Grippers bolt to this turning flange under a picking robot's platform. Heights are upward from the tool face.

- Tool face to ISO 9409-1-31.5-4-M5: four M5 on a 31.5 mm circle, 20 mm register, 5 mm dowel hole.
- Bearing: inner ring 40 mm bore, 51.5 mm outside, from 11.75 to 21.75. The outer ring starts at 51.6 mm.
- A drive yoke presses on the ring's top. It has a 15.85 mm pilot, 4 mm long, two opposite M5 threads on a 31.5 mm circle at 90° to the tool's dowel, and a 5 mm dowel hole 14 mm from the axis, opposite the tool's dowel.
- The yoke's fastening must be reached from below.
- A fixed cap ends at 8.75. A 2 mm hole in it, 31 mm from the axis, gives the tool's zero.
- Loads: 20 Nm of torque, 240 N down, 19 Nm of tilt.
- Grippers are changed often, so the face must resist wear.
- 100 a year.

The bearing's inner ring is clamped between this flange and the yoke. A 46.5 mm shoulder touches the inner ring alone, and the 40 mm journal ends at 21.5, 0.25 mm short of the ring's top, so the screws press on the ring.

Those two M5 screws go up from the tool face, in counterbores 7 mm deep, and so the yoke is released from below. At 20 Nm the yoke's dowel, 14 mm out, would take 1.4 kN, or 73 MPa, even without friction from the screws.

The disc is 68 mm across, wide enough for the 2 mm zero hole at 31 mm. It is 7 mm thick, which leaves 1.75 mm to the fixed cap. A 16 mm bore runs through, takes the yoke's pilot above, and opens to the 20 mm register below, 6 mm deep.

I turn it from 7075 bar, with journal and yoke seat in one chucking so that the yoke runs true. Hard anodising protects the face.

The part in FreeCAD (millimetres):

```python
"""Tool flange. z points up, and z = 0 lies 26 mm above the tool face."""

import math
import FreeCAD as App
import Part
from FreeCAD import Vector


class Holes:
    """Like holes in one face, whose normal points out of the metal."""

    def __init__(self, name, face, at, d, depth, kind="drill", through=False, head=(), lead=0.4, fine=0):
        self.name = name
        self.face = face
        self.at = at
        self.d = d
        self.depth = depth
        self.kind = kind         # drill, flat (flat floor), ream, bore or tap
        self.through = through
        self.head = head         # counterbore: diameter, depth
        self.lead = lead         # chamfer or countersink at the mouth
        self.fine = fine         # pitch of a fine thread

    @property
    def pitch(self):
        return self.fine or PITCH[self.d]


def polar(r, angle):
    return (r * math.cos(math.radians(angle)), r * math.sin(math.radians(angle)))


def circle_of(d, count, first=0):
    return [polar(d / 2, first + 360 * k / count) for k in range(count)]


def top(z):
    return App.Placement(Vector(0, 0, z), App.Rotation())


def under(z):
    return App.Placement(Vector(0, 0, z), App.Rotation(Vector(1, 0, 0), 180))


PITCH = {3: 0.5, 4: 0.7, 5: 0.8, 6: 1, 8: 1.25, 10: 1.5, 16: 2}
TIGHT = 0.02                 # off a hole that grips a dowel
LEAD = 0.5                   # lead-in chamfer
TOOL_ZERO_D = 2
TOOL_ZERO_R = 31
LUG_R = 14
TOOL_JOURNAL = 40
TOOL_BEARING = 10
TOOL_SHOULDER = 46.5
FLANGE_D, FLANGE_FACE, FLANGE, TOOL_CIRCLE = 68, -26, 7, 31.5
NIP = 0.25                   # cap and yoke stop short of their faces, so that their screws clamp the bearing rings
TOOL_BEARING_Z = -LUG_R - NIP
FLANGE_JOINT, FLANGE_HOLE = TOOL_BEARING_Z + TOOL_BEARING - NIP, 16
YOKE_SCREWS, YOKE_DOWEL = circle_of(TOOL_CIRCLE, 2, 90), (-14, 0)      # screwed from below, where the yoke's fastening can be reached
FLANGE_OUTSIDE = [(FLANGE_D / 2, FLANGE_FACE, 1), (FLANGE_D / 2, FLANGE_FACE + FLANGE, LEAD), (TOOL_SHOULDER / 2, FLANGE_FACE + FLANGE), (TOOL_SHOULDER / 2, TOOL_BEARING_Z),
                  (TOOL_JOURNAL / 2, TOOL_BEARING_Z), (TOOL_JOURNAL / 2, FLANGE_JOINT, LEAD)]
FLANGE_BORE = [(FLANGE_HOLE / 2, FLANGE_JOINT, LEAD), (FLANGE_HOLE / 2, FLANGE_FACE + 6), (10, FLANGE_FACE + 6), (10, FLANGE_FACE, LEAD)]
FLANGE_HOLES = [Holes("tool screws", under(FLANGE_FACE), circle_of(TOOL_CIRCLE, 4, 45), 5, 10, "tap"), Holes("tool dowel", under(FLANGE_FACE), [(TOOL_CIRCLE / 2, 0)], 5, 6, "ream"),
                Holes("yoke screws", under(FLANGE_FACE), YOKE_SCREWS, 5.5, FLANGE_JOINT - FLANGE_FACE, through=True, head=(9.5, FLANGE), lead=0),
                Holes("zero pin", under(FLANGE_FACE), [(-TOOL_ZERO_R, 0)], TOOL_ZERO_D, FLANGE, "ream", True, lead=0.2), Holes("yoke dowel", top(FLANGE_JOINT), [YOKE_DOWEL], 5 - TIGHT, 8, "ream")]


def chamfered(points):
    """The corners of a half section; a third number at a corner is its chamfer."""
    out = []
    for k, (r, z, *size) in enumerate(points):
        if not size:
            out.append((r, z))
            continue
        for other in (points[k - 1], points[(k + 1) % len(points)]):
            share = size[0] / math.hypot(other[0] - r, other[1] - z)
            out.append((r + (other[0] - r) * share, z + (other[1] - z) * share))
    return out


def turned(points):
    """Revolves a half section of (radius, height) about the z axis."""
    corners = [Vector(r, 0, z) for r, z in chamfered(points)]
    half = Part.Face(Part.makePolygon(corners + corners[:1]))
    return half.revolve(Vector(0, 0, 0), Vector(0, 0, 1), 360)


def pilot_of(h):
    """Diameter and full depth of the drill that opens a hole."""
    if h.kind == "tap":
        return round(h.d - h.pitch, 1), h.depth + (0 if h.through else 3 * h.pitch)
    if h.kind == "ream":
        return round(h.d) - (0.2 if h.d <= 12 else 0.4), h.depth + (0 if h.through else 1)
    return round(h.d) - 0.5 if h.kind == "bore" else h.d, h.depth


def drilled(shape, sets):
    """Cuts sets of holes, with their lead-ins, counterbores and 140 degree drill points."""
    for h in sets:
        r, (pilot, reach) = h.d / 2, pilot_of(h)
        mouth = [(r + h.lead, 0), (r, -h.lead)] if h.lead else [(r, 0)]
        if h.head:
            mouth = [(h.head[0] / 2, 0), (h.head[0] / 2, -h.head[1]), (r, -h.head[1])]
        floor = [(0, -h.depth)]
        if not h.through and h.kind not in ("flat", "bore"):
            run_out = [(pilot / 2, -h.depth), (pilot / 2, -reach)] if reach > h.depth else []
            floor = [*run_out, (0, -reach - pilot / 2 * math.tan(math.radians(20)))]
        hole = turned([(0, 0), *mouth, (r, -h.depth), *floor])
        for x, y in h.at:
            place = h.face * App.Placement(Vector(x, y, 0), App.Rotation())
            shape = shape.cut(hole.transformed(place.toMatrix()))
    return shape


flange = turned(FLANGE_OUTSIDE + FLANGE_BORE)
flange = drilled(flange, FLANGE_HOLES)

result = flange.removeSplitter()
Part.show(result)
```
